This is the core of a tube cutter's knob. It takes 2 N m from a plastic grip to the feed screw, and its skirt hides the thrust bearing. Depths run from the skirt's open end.

- Inside: a retaining cap, 26.4 mm across, lies from 11.4 to 26.5 mm deep and does not turn.
- Feed screw: a round journal, 11.94 mm across, that ends in a shoulder at 27.2 mm, then an 8.5 mm square from 27.2 to 33.0 mm, with an M5 thread in its end.
- Grip: pushed on from the closed end until it stops at 6.2 mm. Its bore is 30.52 mm there and narrows by 1.3° a side over 12 mm. It has ten keyways, 2.4 mm wide and 1.2 mm deep.
- A knob cap with a 1.6 mm floor is clamped on at 34.4 mm by the same screw as this part.
- The exposed neck is seen and handled, in damp and dust.
- 50,000 a year.

Zinc die casting forms the skirt, keys and drive socket in one shot and takes chrome well. It also fills the thin skirt, about 1.2 to 1.3 mm under the grip, that has to fit between the retaining cap and the grip's bore. The skirt's bore starts at 28.2 mm and tapers 1° for its core, still 0.4 mm a side clear of the cap.

The seat is 30.6 mm at its shoulder, 0.08 mm over the grip's bore, and tapers with it. Ten keys, 12 mm long, carry the torque: 2,000 / 15.9 / 10 = 13 N each. So the press fit only has to stop rattle.

A 14 mm boss holds the blind socket, 8.7 mm square at its floor. That floor is 1.4 mm thick and lands on the screw's end at 33.0 mm, so that the M5 screw clamps solid metal and the skirt keeps its running gaps. For this the skirt's floor lies at 27.5 mm, 0.3 mm clear of the feed screw's shoulder. At 27.2 mm it would meet the shoulder with no gap, and if it landed there first, the M5 screw would bend the socket's thin floor over a gap. The socket still holds 5.5 mm of the 5.8 mm square.

The part in CadQuery (millimetres):

```python
"""Knob body."""

from math import radians, tan
import cadquery as cq

WHEEL_OPEN = 2.2
SLIDE_BACK = 63.5
FLANGE_T = 2.5
SQUARE, SQUARE_R, SQUARE_PLAY = 8.5, 1, 0.2
THRUST_T = 1
RETAINER_WALL = 2.5
NECK_X = -40.8
GRIP_X = -47
KNOB_END = -81
NECK_D, NECK_BEVEL = 31.6, (1, 2)  # across and along
SEAT_D, SEAT_DRAFT, SKIRT_BORE, KNOB_WALL, BOSS_D = 30.6, 1.3, 28.2, 2.2, 14
KEY_W, KEY_H, KEY_L, KEY_R = 2.4, 1.2, 12, 0.6  # one under each rib of the grip, which bears on the seat as far as they go
KNOB_GAP, SOCKET_FLOOR, CAP_FLOOR, SCREW_HOLE = 0.7, 1.4, 1.6, 5.5  # the knob screw clamps both floors onto the square's end
RIBS = 10
CAP_HOLE_DEEP = 4.2
SHOULDER_GAP = 0.3  # keeps the skirt's floor off the feed screw's shoulder, so that the socket's floor lands on the square's end
FLANGE_X = WHEEL_OPEN - SLIDE_BACK  # front of the feed screw's flange, along the tool's feed axis
SHOULDER = FLANGE_T + THRUST_T + RETAINER_WALL + KNOB_GAP  # from the flange's front to the square
SKIRT_DEEP = NECK_X - FLANGE_X + SHOULDER + SHOULDER_GAP
BOSS_END = NECK_X - KNOB_END - CAP_HOLE_DEEP - CAP_FLOOR
SQUARE_L = BOSS_END - SOCKET_FLOOR - SKIRT_DEEP


def slope(angle):
    return tan(radians(angle))


def outline(*corners):
    """A polygon sketch; a corner's third number is its radius."""
    points = [c[:2] for c in corners]
    sketch = cq.Sketch().polygon(points + points[:1])
    for x, y, radius in [c for c in corners if len(c) == 3]:
        sketch = sketch.reset().vertices(cq.selectors.NearestToPointSelector((x, y, 0))).fillet(radius)
    return sketch.reset()


def turned(*corners):
    """An outline of (radius, z) corners, revolved about z."""
    return cq.Workplane("XZ").placeSketch(outline(*corners)).revolve(360, (0, 0, 0), (0, 1, 0))


def key_section(z):
    less = z * slope(SEAT_DRAFT)
    x = SEAT_D / 2 + KEY_H - less - (KEY_H + 1) / 2
    section = cq.Sketch().rect(KEY_H + 1, KEY_W - 2 * less).vertices().fillet(KEY_R).reset()
    return section.moved(cq.Location((x, 0, z)))


def keys(length, z):
    """The keys between knob body and grip, drafted like the seat."""
    key = cq.Workplane("XY").placeSketch(key_section(0), key_section(length)).loft().val()
    return (
        cq.Workplane("XY", origin=(0, 0, z))
        .polarArray(0, 0, 360, RIBS)
        .eachpoint(lambda loc: key.moved(loc))
    )


neck, seat, bore = NECK_D / 2, SEAT_D / 2, SKIRT_BORE / 2
step, top = NECK_X - GRIP_X, SKIRT_DEEP + KNOB_WALL
body = turned((bore, 0), (neck - NECK_BEVEL[0], 0), (neck, NECK_BEVEL[1], 1), (neck + step * slope(1), step), (seat, step),
              (seat - (top - step) * slope(SEAT_DRAFT), top, 0.8), (BOSS_D / 2 + 0.2, top, 1), (BOSS_D / 2, BOSS_END),
              (SCREW_HOLE / 2, BOSS_END), (SCREW_HOLE / 2 + 0.2, SKIRT_DEEP), (bore - SKIRT_DEEP * slope(1), SKIRT_DEEP, 0.4))

# Keys for the grip and blind square socket for the feed screw
body = body.union(keys(KEY_L, step))
square = cq.Sketch().rect(SQUARE + SQUARE_PLAY, SQUARE + SQUARE_PLAY).vertices().fillet(SQUARE_R).reset()
socket = (
    cq.Workplane("YX", origin=(0, 0, BOSS_END - SOCKET_FLOOR))
    .placeSketch(square)
    .extrude(SQUARE_L, taper=-1.5)
)

result = body.cut(socket)
```
